The printer's front right corner needs a post that closes it, hangs the right door and frames the control panel. Measure from its outer front corner at the floor. It stands on the base, and a band rests on it at 1410 mm. Separate 6 mm plates, welded inside its two ends, take the M6 screws to both. The door's hinge pin is 248.5 mm in from the corner; keep 1.5 mm clear of that line. Hinges sit at heights of 185, 705 and 1225 mm. Each has two M6 threads, open to the rear, 19 mm from the pin toward the corner and 44 mm apart. The door weighs about 26 kg, centred 336 mm from the pin. The sunk panel measures 206 x 352 mm, with its middle 115 mm in and 1136 mm up. A frame rail lies 35 mm behind the front. Along the side, a service door begins at 200 mm and needs 5 mm. We make 120 a year.

One folded sheet does all three jobs: 2 mm DC01, laser cut, folded and powder coated. The front face is 247 mm wide and the side 195 mm, which leaves the gaps that the two doors need.

The tight spot is beside the control panel. Its 206 x 352 mm window leaves a strip only 29 mm wide toward the door, and the top hinge is screwed to that strip, with 8 mm of metal between holes and window. When the door hangs open, it pulls on this hinge with 26 x 9.81 x 336 / 1040 = 82 N.

The free edge is therefore folded back by 30 mm, so that the strip becomes an angle and not a flat 2 mm band. The fold clears the frame rail by 5 mm. The side's free edge has a 30 mm return too.

Six 6.6 mm holes take the hinge screws from inside, so no screw heads show on the front.

CAD program (FreeCAD, mm):

```python
"""Front right post."""

import FreeCAD as App
import Part
from FreeCAD import Vector
import math

X, Y, Z = Vector(1, 0, 0), Vector(0, 1, 0), Vector(0, 0, 1)
CLEARANCE = {3: 3.4, 4: 4.5, 5: 5.5, 6: 6.6, 8: 9}
POST_T = 2
WIDTH = 1840
HALF_W = WIDTH / 2
CASTER_H = 102
PAD_T = 8
TUBE_H = 120
FLOOR_T = 2
BASE_Z = CASTER_H + PAD_T
FLOOR_Z = BASE_Z + TUBE_H + FLOOR_T
WALL_H = 1410
FRONT_POST_W, POST_D, POST_RETURN = 247, 195, 30
PANEL_AT = (805, 1368)
PANEL_W = 206
PANEL_H = 352
DOOR_GAP = 3
HINGE_X, HINGE_ZS = HALF_W - FRONT_POST_W - DOOR_GAP / 2, (-520, 0, 520)
HINGE_HOLES = [(19, -22), (19, 22)]


def outline(points):
    """A closed outline through (x, y, corner radius), with right angles at its corners."""
    bends = []
    for before, p, after in zip(points[-1:] + points[:-1], points, points[1:] + points[:1]):
        corner, radius = Vector(p[0], p[1], 0), p[2]
        a = (Vector(before[0], before[1], 0) - corner).normalize()
        b = (Vector(after[0], after[1], 0) - corner).normalize()
        middle = corner + (a + b) * (radius * (1 - math.sqrt(0.5)))
        bends.append((corner + a * radius, middle, corner + b * radius, radius))
    edges = []
    for bend, following in zip(bends, bends[1:] + bends[:1]):
        if bend[3]:
            edges.append(Part.Arc(*bend[:3]).toShape())
        edges.append(Part.LineSegment(bend[2], following[0]).toShape())
    return Part.Face(Part.Wire(edges))


def folded(points, t):
    """The section of a folded sheet. The points follow one face, and the metal lies to their left."""
    line = [Vector(x, y, 0) for x, y in points]
    left = [Z.cross((b - a).normalize()) for a, b in zip(line, line[1:])]
    near, far = [], []
    for p, before, after in zip(line, [left[0]] + left, left + [left[-1]]):
        q, turn = p + (before + after) * (t / (1 + before.dot(after))), before.cross(after).z
        radii = (0, 0) if abs(turn) < 1e-6 else (2 * t, t) if turn > 0 else (t, 2 * t)
        near.append((p.x, p.y, radii[0]))
        far.append((q.x, q.y, radii[1]))
    return outline(near + far[::-1])


# The folded post, standing on z = 0 with its outer corner at the origin
w = FRONT_POST_W
line = [(-w, POST_RETURN), (-w, 0), (0, 0), (0, POST_D), (-POST_RETURN, POST_D)]
post = folded(line, POST_T).extrude(Z * WALL_H)

holes = [
    Part.makeCylinder(CLEARANCE[6] / 2, POST_T, Vector(HINGE_X + u - HALF_W, 0, WALL_H / 2 + z + v), Y)
    for z in HINGE_ZS
    for u, v in HINGE_HOLES
]

# The panel's window through the front
window = outline([
    (-PANEL_W / 2, -PANEL_H / 2, 2),
    (PANEL_W / 2, -PANEL_H / 2, 2),
    (PANEL_W / 2, PANEL_H / 2, 2),
    (-PANEL_W / 2, PANEL_H / 2, 2),
])
window.Placement = App.Placement(Vector(PANEL_AT[0] - HALF_W, 0, PANEL_AT[1] - FLOOR_Z), App.Rotation(X, 90))

result = post.cut(holes + [window.extrude(Y * POST_T)])
Part.show(result)
```
